A deck-lifting ram stands in an open well through a carrier's hull, and two side plates, 90 mm apart, wall the well and hold the ram's 20 mm foot pin. From the pin's axis, the closed ram rises forward at 27.5°; a bulkhead stands 297 mm ahead, a back sheet 39 behind, the hull's floor 129 below and the cover's seal line 133 above. A 40 mm square cross beam lies from 46 to 86 mm ahead with its top 89 below, and the well's folded floor runs 40 mm below the ram's centreline until it turns down to that beam. The ram pushes with 20 kN, shared by the pair, in rain and mud; 300 plates a year.

This plate is a wall and a bearing bracket at once. Laser-cut 6 mm S355 does both: 10 kN on a 20 mm pin is 10,000 / (20 × 6) = 83 MPa of bearing pressure, so the hole needs no welded boss. The two holes are reamed in line after welding, because the pin must pass through both. The program shows them finished at 20 mm; the laser cuts them at 19, which leaves the reamer metal to true them.

The thrust runs down and to the rear. The plate therefore sits on top of the cross beam, passes down behind it to the hull's floor, and is welded to both. It extends 48 mm behind the pin.

Ahead of the beam the lower edge follows the ram's slope, 9 mm beyond the middle of the well's floor, which leaves a ledge for the weld. At the rear it ends the same 9 mm beyond the back sheet's front face. At the bulkhead only 34 mm of height remains.

CAD program (OpenSCAD, mm):

```openscad
// Well side.
//
// y runs to the rear and z up from the ground; the foot pin's axis is at y = 626, z = 238.
// x = 0 is the middle of the plate's thickness.

$fn = 96;

BEAM = 40;
BEAM_Y = 560;
SIDE_T = 6;
PAN_T = 5;
BELLY_Z = 104;
HULL_TOP = 373;
FLOOR_Z = BELLY_Z + PAN_T;
SEAL_GAP = 2;
RIM_Z = HULL_TOP - SEAL_GAP;
WELL_Y0 = 329;
WELL_Y1 = 665;
WELL_DROP = 40;
WELL_MARGIN = 9;
RAM_FOOT = [626, 238];
RAM_HEAD = [305, 405];
RAM_PIN_D = 20;
RAM_SLOPE = atan2(RAM_HEAD[1] - RAM_FOOT[1], RAM_FOOT[0] - RAM_HEAD[0]);

// A point on the middle of the well's floor, which runs under the closed ram.
function well_floor(y, down = 0) =
    [y, RAM_FOOT[1] + (RAM_FOOT[0] - y) * tan(RAM_SLOPE) - (WELL_DROP + down) / cos(RAM_SLOPE)];

beam_front = BEAM_Y - BEAM / 2;
beam_rear = BEAM_Y + BEAM / 2;
beam_top = FLOOR_Z + BEAM;
rear = WELL_Y1 + WELL_MARGIN;

module side_profile() {
    difference() {
        polygon([
            [WELL_Y0, RIM_Z],
            well_floor(WELL_Y0, WELL_MARGIN),
            well_floor(beam_front, WELL_MARGIN),
            [beam_front, beam_top],
            [beam_rear, beam_top],
            [beam_rear, FLOOR_Z],
            [rear, FLOOR_Z],
            [rear, RIM_Z]
        ]);
        translate(RAM_FOOT)
            circle(d = RAM_PIN_D);
    }
}

rotate([90, 0, 90])
    linear_extrude(height = SIDE_T, center = true)
        side_profile();
```
